Design the clockwise propeller (seen from above) of a small four-rotor drone. It must lift 0.65 N at 5,550 rpm with no more than 7.5 mN·m. It sits on a collar 4.5 mm across; heights count from that collar's top. A spigot rises 12.5 mm from it, tapering from 3.9 to 3.7 mm, with a flat 1.3 mm from the axis above 7.2 mm. A 1.1 mm pilot hole crosses the spigot at 9.8 mm, square to the flat, for a 1.4 × 5 mm screw. The next rotor's axis is 153 mm away, and its blades are as long as yours. A motor tower 12.6 mm across stands 14.4 mm from the axis and reaches 4 mm up. Buyers hit furniture and change propellers themselves. Yearly need: 400,000.

Slow, large blades need the least power, so the radius goes to 71 mm, which leaves 11 mm between neighbouring discs. Polypropylene bends in a collision where a stiffer plastic would snap, and it moulds in one shot, parted along the blades' camber line.

The blade is widest at 21 mm radius, about 22 mm along its chord, and pitched at 26°. It flattens to 13° at 63 mm, where the air meets it faster. Thickness, measured upright, falls from 1.4 mm at the hub to 0.85 mm at the tip, and the edges keep 0.75 mm. Square to the blade, the trailing edge is thinnest at 21 mm radius, where it slopes at 39°: 0.75 × cos 39° = 0.58 mm. Polypropylene still fills that, since it flows in from the thicker middle over a few millimetres.

The blades leave near the top of a 19 mm tall hub, which lifts them more than 6 mm clear of the motor tower. A D-shaped bore takes the torque on the spigot's flat. The cross screw, its head sunk in a 3 mm recess, keeps the propeller from lifting off.

The anticlockwise propeller fits the same spigot, and one fitted by mistake pushes down and tips the drone over at take-off. Without a mark, a buyer could easily confuse the two, so both blades bear a raised letter A on top, 4 mm high and 0.2 mm proud. It lies at 15 mm radius, where the blade moves at only a fifth of its tip's speed, and one on each blade keeps the balance. The buyer must also see where an A belongs. The anticlockwise propeller's designer is therefore asked for a B of the same size, and the designer of the drone's shell for the right letter, also 4 mm high and 0.2 mm proud, beside each motor tower.

The part in build123d (millimetres):

```python
"""Propeller A, clockwise from above. z runs up the rotor's axis, and the top of the collar lies at z = 20."""

import math
from build123d import *

DRAFT = 1
SMALL_CLEAR = 1.6
SMALL_RECESS = 3
SLEEVE_D = 3.9
SLEEVE_FLAT = 1.3
SLEEVE_FLAT_Z = 27.2
HUB_D, HUB_FOOT, HUB_TOP = 7, 20, 39.2
PROP_SCREW_Z, PROP_SCREW_SEAT = 29.8, 2.3
BLADE_ROWS = [  # radius; y and z of the leading edge; y and z of the trailing edge; camber; thickness
    (0, 3.2, 38.1, -3.2, 38.1, 0.4, 1.4),
    (4, 4.2, 39.5, -4.4, 36.6, 0.6, 1.4),
    (9, 6.3, 40.9, -7.2, 34.2, 1, 1.3),
    (21, 7, 40.8, -13, 31, 1.6, 1.1),
    (30, 6.6, 40.5, -11.7, 32.3, 1.4, 1),
    (45, 5.8, 39.9, -9, 34.6, 1, 0.92),
    (63, 4.3, 39.1, -5.8, 36.8, 0.6, 0.85),
    (71, 2.6, 38.7, -0.8, 38.2, 0.1, 0.85),
]
BLADE_EDGE = 0.75  # the edges' height along z; square to the sloping blade they are thinner
LETTER = [(13, 0), (17, 1.6), (17, 2.4), (13, 4), (13, 3.2), (14, 2.8), (14, 1.2), (13, 0.8)]  # an A on the +x blade, seen from above, with its top outward
LETTER_HOLE = [(14.7, 1.48), (16, 2), (14.7, 2.52)]
LETTER_PROUD = 0.22  # along z; 0.2 square to the sloping blade


def lean(height, angle=DRAFT):
    return abs(height) * math.tan(math.radians(angle))


def pin(x, y, root, tip, d, draft=0.5):
    """A boss, peg or core pin along z: d across at its tip, and wider toward its root."""
    plane = Plane((x, y, tip), x_dir=(1, 0, 0), z_dir=(0, 0, root - tip))
    if not draft:
        return Solid.make_cylinder(d / 2, abs(root - tip), plane)
    return Solid.make_cone(d / 2, d / 2 + lean(root - tip, draft), abs(root - tip), plane)


def slab(x, y, root, tip, w, l, r=0, draft=0.5, edge=0):
    """A rib, pad or pocket along z: w by l at its tip, with corners r and a rounded edge there, and wider toward its root."""
    more = lean(root - tip, draft)
    with BuildPart() as block:
        with BuildSketch(Plane((x, y, root), x_dir=(1, 0, 0), z_dir=(0, 0, tip - root))):
            RectangleRounded(w + 2 * more, l + 2 * more, r + more) if r else Rectangle(w + 2 * more, l + 2 * more)
        extrude(amount=abs(tip - root), taper=draft)
        if edge:
            fillet(block.edges().group_by(Axis.Z)[-1 if tip > root else 0], edge)
    return block.part


def curve(rows, x, column):
    """The value at x on a smooth curve through one column of the rows, which never overshoots them."""
    xs, ys = [row[0] for row in rows], [row[column] for row in rows]
    x = min(abs(x), xs[-1])
    k = max(i for i in range(len(xs) - 1) if xs[i] <= x)
    rates = [0, *((ys[i + 1] - ys[i]) / (xs[i + 1] - xs[i]) for i in range(len(xs) - 1)), 0]
    start, end = (2 * p * q / (p + q) if p * q > 0 else 0 for p, q in (rates[k:k + 2], rates[k + 1:k + 3]))
    step = xs[k + 1] - xs[k]
    t = (x - xs[k]) / step
    return ys[k] + t * t * (3 - 2 * t) * (ys[k + 1] - ys[k]) + t * (1 - t) * step * ((1 - t) * start - t * end)


def cross_hole(d, start, end):
    return Solid.make_cylinder(d / 2, end - start, Plane((0, start, PROP_SCREW_Z), z_dir=(0, 1, 0)))


def blade_stations(hand):
    """From tip to tip: five points along the camber line, from -y to +y, and the thickness."""
    radius, count = BLADE_ROWS[-1][0], 16
    for x in (radius * k / count for k in range(-count, count + 1)):
        y_lead, z_lead, y_trail, z_trail, camber, thick = (curve(BLADE_ROWS, x, column) for column in range(1, 7))
        way = hand if x >= 0 else -hand
        line = [Vector(x, way * (y_trail + t * (y_lead - y_trail)), z_trail + t * (z_lead - z_trail) + 4 * camber * t * (1 - t)) for t in (0, 0.25, 0.5, 0.75, 1)]
        yield line[::way], thick


hand = -1

sections = []
for line, thick in blade_stations(hand):
    depths = (BLADE_EDGE, 0.9 * thick, thick, 0.9 * thick, BLADE_EDGE)
    top, under = (Edge.make_spline([p + Vector(0, 0, s * d / 2) for p, d in zip(line, depths)], parameters=list(range(5))) for s in (1, -1))
    sections.append(Face(Wire([top, Edge.make_line(top @ 1, under @ 1), under, Edge.make_line(under @ 0, top @ 0)])))
with BuildPart() as hub:
    add([pin(0, 0, HUB_TOP, HUB_FOOT + 1.8, HUB_D - 0.2), pin(0, 0, HUB_FOOT + 2, HUB_FOOT, HUB_D - 0.6)])
    fillet(hub.edges().group_by(Axis.Z)[-1], 0.8)
with BuildPart() as bore:  # a D that takes the spigot's flat
    add(pin(0, 0, HUB_FOOT, HUB_TOP - 1.6, SLEEVE_D - 0.2))
    add(slab(0, SLEEVE_FLAT + 2.05, HUB_TOP, SLEEVE_FLAT_Z + 0.2, 6, 4), mode=Mode.SUBTRACT)
with BuildPart() as blades:
    loft(sections)
with BuildPart() as letters:  # mark the hand on both blades; their tops follow the blades' own shape
    with BuildSketch(Plane.XY.offset(HUB_FOOT)), PolarLocations(0, 2):
        Polygon(*LETTER, align=None)
        Polygon(*LETTER_HOLE, align=None, mode=Mode.SUBTRACT)
    extrude(amount=25)
    add(Pos(0, 0, LETTER_PROUD) * blades.part, mode=Mode.INTERSECT)
with BuildPart() as prop:
    add(blades.part)
    add(hub.part)
    add([bore.part, cross_hole(SMALL_CLEAR, -5, 5), cross_hole(SMALL_RECESS, PROP_SCREW_SEAT, 5)], mode=Mode.SUBTRACT)
    add(letters.part)

result = prop.part
```
